Please design one clamp to serve in four places on the film former's stand. Two upright round posts, 14 mm in diameter, stand left and right of the film. Each carries a clamp at two heights, and the upper one sits 18 mm below the post's top end.

Take the post's axis as datum. The sheet-metal piece that the clamp holds is 3 mm thick. Its rear face lies 12 mm in front of the axis, and its M6 x 16 thumb screw sits 22 mm to the side, toward the film. That side is the right on one post and the left on the other.

The lower pair carries the former, about 0.8 kg, which comes off for washing. Film slides over it under light tension. The heights are set once, at assembly, and must then stay put. Spice dust settles on everything and is wiped off. Yearly need: 1,200.

Four clamps a machine justify a single shape for both sides. The block is the same above and below its middle, so turning it upside down moves the thumb screw from right to left.

It is milled from 6061-T6. The load is only a few newtons on a 22 mm lever, so position matters more than strength. The block measures 45 x 28 x 24 mm. Its 24 mm height guides it on the post and stays below the post's end.

The bore is reamed to 14 mm. An M6 set screw from behind pushes the post against the front of the bore, so the play always falls on the same side and the front face keeps its distance. There is 9 mm of metal behind the bore, which takes an 8 mm screw below the surface.

The thumb screw's thread runs right through. With 3 mm of sheet under its head, 13 mm of the screw engages, over twice its diameter, which suits aluminium that is unscrewed at every wash.

CAD program (build123d, mm):

```python
"""Post clamp."""

from math import radians, sin, tan
from build123d import *

CUT = Mode.SUBTRACT
X, Y, Z = Vector(1, 0, 0), Vector(0, 1, 0), Vector(0, 0, 1)


def outline(corners):
    """A face through corners (u, v) or (u, v, radius)."""
    spots, runs = [Vector(c[0], c[1]) for c in corners], []
    for k, corner in enumerate(corners):
        here = spots[k]
        if len(corner) < 3 or not corner[2]:
            runs.append([here])
            continue
        back, on = (spots[k - 1] - here).normalized(), (spots[(k + 1) % len(spots)] - here).normalized()
        half, r = radians(back.get_angle(on)) / 2, corner[2]
        runs.append([here + back * (r / tan(half)), here + (back + on).normalized() * (r / sin(half) - r), here + on * (r / tan(half))])
    return linked(runs)


def linked(runs):
    """A face through single points and three-point arcs, with straight lines between them."""
    edges = []
    for run, following in zip(runs, runs[1:] + runs[:1]):
        if len(run) == 3:
            edges.append(Edge.make_three_point_arc(*run))
        if (Vector(run[-1]) - Vector(following[0])).length > 1e-5:
            edges.append(Edge.make_line(run[-1], following[0]))
    return Face(Wire(edges))


def oblong(u0, u1, v0, v1, r=0):
    return [(u0, v0, r), (u1, v0, r), (u1, v1, r), (u0, v1, r)]


def prism(axis, section, a, b, mode=Mode.ADD):
    """Extrudes a section from a to b along an axis; it is drawn in (y, z) for "x", (x, z) for "y" and (x, y) for "z"."""
    plane, direction = {"x": (Plane.YZ.offset(a), X), "y": (Plane.XZ.offset(-a), Y), "z": (Plane.XY.offset(a), Z)}[axis]
    extrude(plane * (outline(section) if isinstance(section, list) else section), amount=b - a, dir=direction, mode=mode)


def rounds(axis, d, centres, a, b, mode=Mode.ADD):
    """Cylinders from a to b along an axis, their centres given as for prism."""
    a, b = sorted((a, b))
    planes = [Plane({"x": (a, u, v), "y": (u, a, v), "z": (u, v, a)}[axis], z_dir={"x": X, "y": Y, "z": Z}[axis]) for u, v in centres]
    add([Solid.make_cylinder(d / 2, b - a, plane) for plane in planes], mode=mode)


def drill(axis, d, centres, a, b):
    rounds(axis, d, centres, a, b, CUT)


POST_Y = 48
POST_D = 14
CLAMP_Y, CLAMP_OFFSET = POST_Y - 12, 22  # front of the post clamps; post to knob

with BuildPart() as clamp:
    prism("z", oblong(-13, CLAMP_OFFSET + 10, CLAMP_Y - POST_Y, 16, 2), -12, 12)
    drill("z", POST_D, [(0, 0)], -12, 12)
    drill("y", 6, [(0, 0)], 0, 16)
    drill("y", 6, [(CLAMP_OFFSET, 0)], CLAMP_Y - POST_Y, 16)

result = clamp.part
```
